Requirements for the bolt that draws a truss clamp shut. A hand knob runs along it and pushes a lever toward the bolt's pivot.

- Pivot (datum): a 10 mm slotted spring pin, up to 10.8 mm before it is pressed in, held in cheeks 24 mm apart. The bolt swings about 39° on it and must not turn about its own length.
- The lever's slot is 12.6 mm wide. When shut, the lever closes over the pivot end, in a pocket 12.6 mm wide and 20.5 mm long.
- A loose washer with a 13 mm bore slides along the bolt.
- Knob: M12 x 1.75 thread, starting 14 mm inside its inner face and 26 mm long. That face travels from 19 to 50 mm from the pivot. Keep at least 18 mm of thread engaged.
- Pull: 2.1 kN at a firm hand torque of 5 N m.
- Knocks, dust, some rain.
- 30,000 pieces a year.

With the knob furthest out, its thread starts 64 mm from the pivot. A 90 mm bolt keeps about 25 mm engaged there. The thread starts at 19 mm, well short of the 33 mm where the shut knob needs it. Shank and thread are both 12 mm, so washer and lever slide over them without a step.

The eye is a 20 mm ball with flats 12 mm apart, which fits the lever's pocket. Its 10.8 mm bore clears the pin before fitting, and countersinks on both sides lead the pin in. About 94 mm² of steel stands beside the bore, so 2.1 kN gives 22 MPa; the thread sees 25.

At this volume the ball is cold headed from 12 mm wire of 23MnB4. It takes 37 mm of wire, 3.1 diameters, a moderate upset. The flats are trimmed, the length for the thread is reduced to about 10.8 mm and rolled, and the eye is drilled. Hardening to class 8.8 and zinc plating follow.

CAD program (CadQuery, mm):

```python
"""Swing bolt."""

import cadquery as cq

PIVOT_BORE, PIVOT_MOUTH = 10.8, 12  # the eye clears a free pin, and its countersinks lead it in
M12 = 12
BOLT_L = 90
TIP_CHAMFER = 1
EYE_D, EYE_W = 20, 12

bolt = (
    cq.Workplane("XY")
    .sphere(EYE_D / 2)
    .intersect(cq.Workplane("XY").box(EYE_D, EYE_W, EYE_D))
    .union(cq.Workplane("XY").circle(M12 / 2).extrude(BOLT_L))
    .faces(">Z")
    .edges()
    .chamfer(TIP_CHAMFER)
)
for side in ("XZ", "ZX"):
    bolt = bolt.copyWorkplane(cq.Workplane(side).workplane(offset=EYE_W / 2)).cskHole(
        PIVOT_BORE, PIVOT_MOUTH, 90
    )

result = bolt
```
